- Job: passes the bend torque from a reducer in a robot's wrist to the swinging head, as one side of its fork.
- Datum: the face on the head, z = 0, outward positive; origin on the bend axis, x toward the camera.
- Reducer: output face 76 across at z = 8, eight M5 threads on a circle of 60. Its fixed body, 88 across, reaches z = 6 and must not be touched.
- Head: bore 38 at (85, 0), M6 threads at (85, ±29) and (99, ±23). The bore is a gear room, half full of fluid grease, and this plate closes it. The fork's other side turns on a bearing on the bend axis.
- Outside, a light cover is held at (−18, ±45) and (56, ±38) by M4 screws. It leaves 7 mm for screw heads.
- Torque: 137 N m at peak, reversing.
- Splash outside, 4 to 45 °C.
- 60 a year.

The reducer's output and the head's bore must line up through this plate, so both centring features are cut in one set-up. It is milled from 20 mm plate of 6061-T6, and is 14 thick beside its spigot; at 60 a year a plate this simple needs no casting.

On the inner side a pocket of 90, 6.5 deep, clears the reducer's fixed body by 1 mm round and 0.5 mm in depth. A recess of 76, 1.5 deeper, centres the output. That leaves a 6 mm floor under the eight M5 screws, which each carry 137 / 0.03 / 8 = 570 N at peak.

A spigot of 37.92, 3 high, enters the head's bore. With 0.08 mm of play it seals nothing, so the face round it is bedded in flange sealant, which keeps the grease in. The four M6 heads are sunk 6 mm, under the cover. About their own middle their friction holds only about 120 N m. But the bearing on the fork's other side lets the head slip only about the bend axis, and from there the screws lie 96 mm out on average. Tightened to 9 N m, each clamps with about 7500 N, so at a friction of 0.15 they hold 4 × 7500 × 0.15 × 0.096 = 430 N m, three times the peak. Round the bend axis the outline has a radius of 57, a 12 mm rim about the pocket, and it narrows toward the camera to save weight. The cover's M4 threads go right through.

The part in build123d (millimetres):

```python
"""Drive cheek."""

import math
from collections import namedtuple
from build123d import *

def polar(radius, angle):
    return radius * math.cos(math.radians(angle)), radius * math.sin(math.radians(angle))


def circle_of(diameter, count, start=0):
    return [polar(diameter / 2, start + 360 * k / count) for k in range(count)]


X = Vector(1, 0, 0)
Y = Vector(0, 1, 0)
CENTRE = [(0, 0)]
CLEARANCE = {3: 3.4, 4: 4.5, 5: 5.5, 6: 6.6, 8: 9, 10: 11, 12: 13.5, 16: 17.5, 20: 22, 24: 26}
COUNTERBORE = {3: 6.5, 4: 8, 5: 10, 6: 11, 8: 15, 10: 18, 12: 20, 20: 40}
LEAD_IN = 0.5
PILOT_PLAY = 0.08
Reducer = namedtuple("Reducer", "flange thick circle count screw body pilot output reach out_circle out_count out_screw hub bore ratio")
WRIST_REDUCER = Reducer(110, 8, 100, 12, 4, 88, 14, 76, 22, 60, 8, 5, 44, 35, 80)
WAVE_RECESS = 1.5
A5_SEAT = Plane((0, 52, 0), X, Y)
CHEEK_R, CHEEK_END, CHEEK_END_R, CHEEK_END_Z = 57, 110, 30, 13
DRIVE_CHEEK = (66, 80)
A6_APEX = 85
HEAD_GEAR_ROOM = 38
CHEEK_SCREWS = [(x, side * z) for x, z in ((85, 29), (99, 23)) for side in (1, -1)]
COVER_SCREWS = [(-18, 45), (-18, -45), (56, 38), (56, -38)]
CUT = Mode.SUBTRACT


def outline(points):
    """A polygon; a third number rounds that corner."""
    with BuildSketch(mode=Mode.PRIVATE) as sketch:
        Polygon(*[p[:2] for p in points], align=None)
        for x, y, *radius in points:
            if radius:
                fillet(sketch.vertices().sort_by_distance((x, y, 0))[0], radius[0])
    return sketch.sketch


def prism(sketch, z0, z1, plane=Plane.XY, mode=Mode.ADD, taper=0):
    face = sketch.face() if sketch.face().normal_at().Z * (z1 - z0) > 0 else -sketch.face()
    extrude(plane.offset(z0).location * face, amount=abs(z1 - z0), taper=taper, mode=mode)


def turned(points, plane=Plane.XY, mode=Mode.ADD):
    """The outline (radius, z) revolved about the plane's normal."""
    half = outline(points) if isinstance(points, list) else points
    revolve(Plane(plane.origin, plane.x_dir, -plane.y_dir).location * half.face(), Axis(plane.origin, plane.z_dir), mode=mode)


def rounds(d, z0, z1, spots=CENTRE, plane=Plane.XY, mode=Mode.ADD):
    with Locations(*[plane.location * Pos(x, y, (z0 + z1) / 2) for x, y in spots]):
        Cylinder(d / 2, abs(z1 - z0), mode=mode)


def holes(plane, spots, d, depth):
    rounds(d, -depth, 0, spots, plane, CUT)


def counterbored(plane, spots, size, depth, sunk):
    holes(plane, spots, CLEARANCE[size], depth)
    holes(plane, spots, COUNTERBORE[size], sunk)


def seat(plane, d, depth, at=(0, 0)):
    """A fitting bore with a lead-in."""
    turned([(0, 0), (d / 2 + LEAD_IN, 0), (d / 2, -LEAD_IN), (d / 2, -depth), (0, -depth)], moved(plane, *at), CUT)


def moved(plane, x=0, y=0, z=0):
    return Plane(plane.from_local_coords((x, y, z)), plane.x_dir, plane.z_dir)


def back(plane, depth=0):
    """The plane that looks the other way, depth behind this one."""
    return Plane(plane.offset(-depth).origin, plane.x_dir, -plane.z_dir)


def level(z):
    return Plane.XY.offset(z)


def output_screws(reducer):
    return circle_of(reducer.out_circle, reducer.out_count, 180 / reducer.out_count)


def cheek_points(inset=0):
    """The side view of a cheek of the swing head: round about the bend axis, narrowing toward the camera."""
    x = CHEEK_END - CHEEK_END_R
    return [(0, 0, CHEEK_R - inset), (x, -CHEEK_END_Z, CHEEK_END_R - inset), (x + 2, 0, CHEEK_END_R - inset), (x, CHEEK_END_Z, CHEEK_END_R - inset)]


def wrapped(discs):
    """The outline that a band takes round discs (x, y, radius), listed counter-clockwise; one with a negative radius presses on its back."""
    lines = []
    for (x0, y0, r0), (x1, y1, r1) in zip(discs, discs[1:] + discs[:1]):
        angle = math.degrees(math.atan2(y1 - y0, x1 - x0) - math.acos((r0 - r1) / math.hypot(x1 - x0, y1 - y0)))
        lines.append((angle, Vector(x0, y0) + Vector(polar(r0, angle)), Vector(x1, y1) + Vector(polar(r1, angle))))
    edges = []
    for (x, y, r), (a0, _, start), (a1, end, onward) in zip(discs, lines[-1:] + lines, lines):
        wrap = (a1 - a0) % math.copysign(360, r)
        edges += [Edge.make_three_point_arc(start, Vector(x, y) + Vector(polar(r, a0 + wrap / 2)), end), Edge.make_line(end, onward)]
    return Sketch([Face(Wire(edges))])


CHEEK_THICK = DRIVE_CHEEK[1] - DRIVE_CHEEK[0]
CHEEK_POCKET = A5_SEAT.origin.Y + WRIST_REDUCER.reach - DRIVE_CHEEK[0]
CHEEK_SPIGOT, CHEEK_SUNK = 3, 6

top, r = level(CHEEK_THICK), (HEAD_GEAR_ROOM - PILOT_PLAY) / 2
with BuildPart() as cheek:
    prism(wrapped(cheek_points()), 0, CHEEK_THICK)
    turned([(0, 0), (r, 0), (r, LEAD_IN - CHEEK_SPIGOT), (r - LEAD_IN, -CHEEK_SPIGOT), (0, -CHEEK_SPIGOT)], moved(Plane.XY, A6_APEX))
    holes(back(Plane.XY), CENTRE, WRIST_REDUCER.body + 2, CHEEK_POCKET - WAVE_RECESS)
    seat(back(level(CHEEK_POCKET - WAVE_RECESS)), WRIST_REDUCER.output, WAVE_RECESS)
    holes(top, output_screws(WRIST_REDUCER), CLEARANCE[5], CHEEK_THICK)
    counterbored(top, CHEEK_SCREWS, 6, CHEEK_THICK, CHEEK_SUNK)
    holes(top, COVER_SCREWS, 4, CHEEK_THICK)

result = cheek.part
```
